Oil pressure on this piston holds a vacuum pump's inlet shutter open, and a spring closes it when the pump stops; 2,400 are made a year. Heights count from the floor of its 22 mm bore in an aluminium housing: the piston drops 8 mm onto that floor, squeezing a 12 mm spring from 22 to 14 mm long; a 5 mm spill hole centred at 20 must open after 5.5 mm of travel, and oil enters at 31. A 5 mm vent hole centred at 3 joins the space under the piston to the sump. A fixed guide with a 10 mm bore, from 35.5 to 55.5, separates the oil from the vacuum above, where the shutter's M6 stud, 9 mm long, is screwed on at 77 when shut while a 3 mm bar through a side passage at 48 to 66 stops rotation; oil reaches 1.6 bar and about 90 °C, and the spring pushes back with 40 N.

Oil acts on the ring between the 22 mm piston and its 10 mm stem, 302 mm². At 1.6 bar that gives 48 N, which balances the spring's 40 N and the 8 N that the vacuum adds over the stem.

Piston and stem are turned in one piece from 303 stainless, which cuts freely and does not rust in water vapour. It grows less than the aluminium housing, so the 0.05 mm of play opens when hot.

The piston is 20 long and covers the spill hole when shut. A pocket 13 wide and 14 deep swallows the whole spring at the bottom of the stroke, and leaves a 6 mm crown. The stem's O-ring groove lies 20 above the crown, so the ring travels between 48 and 40 and never leaves the guide. A 3 mm cross hole, 32 above the crown, stands clear of the guide when shut and takes the bar while the shutter is screwed into the stem's M6 thread.

The part in OpenSCAD (millimetres):

```openscad
// Piston, stem up. z = 0 is its crown, which stands 28 above the bore's floor when shut.

$fn = 96;

PITCH = 1;  // M6
PLAY = 0.05;
PISTON_D = 22;
PISTON_L = 20;
PISTON_POCKET = 14;
STEM_D = 10;
STEM_L = 49;
STEM_RING = 20;
STEM_GROOVE = 7.3;
STEM_HOLE = 32;
PEG_D = 3;

eps = 0.01;
r = (PISTON_D - PLAY) / 2;
stem = (STEM_D - PLAY) / 2;

// Blind threads, down from z = 0; the tap drill goes two pitches further.
module tapped(d, pitch, depth) {
    translate([0, 0, -depth])
        cylinder(d = d, h = depth + eps);
    translate([0, 0, -depth - 2 * pitch])
        cylinder(d = d - pitch, h = depth + 2 * pitch + eps);
}

module tube(outer, inner, length) {
    linear_extrude(length)
        difference() {
            circle(d = outer);
            circle(d = inner);
        }
}

difference() {
    rotate_extrude()
        polygon([
            [0, -PISTON_L],
            [r - 0.8, -PISTON_L],
            [r, 0.8 - PISTON_L],
            [r, 0],
            [stem, 0],
            [stem, STEM_L - 0.5],
            [stem - 0.5, STEM_L],
            [0, STEM_L]
        ]);

    translate([0, 0, STEM_RING - 1])
        tube(STEM_D + 1, STEM_GROOVE, 2);

    translate([0, 0, STEM_HOLE])
        rotate([90, 0, 0])
            cylinder(d = PEG_D, h = 2 * STEM_D, center = true);

    translate([0, 0, -PISTON_L - eps])
        cylinder(d = 13, h = PISTON_POCKET + eps);

    translate([0, 0, STEM_L])
        tapped(6, PITCH, 11);
}
```
